Two radios sit in a sheet-metal pod on the side of a robot's turret, and are reached through a window in its outer face. The window needs a removable lid that keeps out hose spray.

- Datum: the window's centre. The window is 156 wide and 77 high.
- The flat face round it allows a lid of up to 200 × 118.
- M4 nuts are set in the face at 0 and 87 to each side, 47.5 above and below the centre.
- The seal is closed-cell sponge, 3 mm thick. Washers 9 mm across, one at each screw, stop it at 2 mm.
- Antennas stand outside the pod, so the lid needn't pass radio waves.
- Heat from a nearby fire; opened a few times a year.
- 20 lids a year.

A flat plate does this job: the face is flat, and the washers set the squeeze of the sponge, so the lid needs no rim or groove. I cut it by laser from 2 mm aluminium 5052 and powder-coat it. A plastic lid could soften near the fire.

It measures 192 × 113 mm. That covers the window by 18 mm on every side, a band wide enough for the sponge to seal on both sides of the 9 mm washers. The edge lies 9 mm beyond the screw centres and stays inside the flat part of the pod's face.

Six holes of 4.5 mm match the nuts. The longest span between neighbouring screws is 95 mm, which the plate must bridge while it holds the soft sponge down. Corners have a 5 mm radius, so they don't catch hoses or gloves. The pattern is symmetrical, and the lid fits either way up.

CAD program (CadQuery, mm):

```python
"""Pod lid. The window's centre is at x = 83, z = 383.5, and z points up; the inner face lies on y = 0, the outer on y = -2."""

import cadquery as cq

SIDES = (-1, 1)
CLEAR = {3: 3.4, 4: 4.5, 5: 5.5, 6: 6.6, 8: 9, 10: 11, 12: 13.5}
SKIN = 2
POD_FROM = -23
POD_TO = 189
POD_X, POD_Z = (POD_FROM + POD_TO) / 2, 383.5
POD_LID = (192, 113)
POD_SCREWS = [(a * 87, b * 47.5) for a in (-1, 0, 1) for b in SIDES]


def make_pod_lid():
    return (
        cq.Workplane("XZ", origin=(POD_X, 0, POD_Z))
        .rect(*POD_LID)
        .extrude(SKIN)
        .edges("|Y")
        .fillet(5)
        .copyWorkplane(cq.Workplane("XZ", origin=(POD_X, 0, POD_Z)))
        .pushPoints(POD_SCREWS)
        .circle(CLEAR[4] / 2)
        .cutBlind(SKIN)
    )


result = make_pod_lid()
```
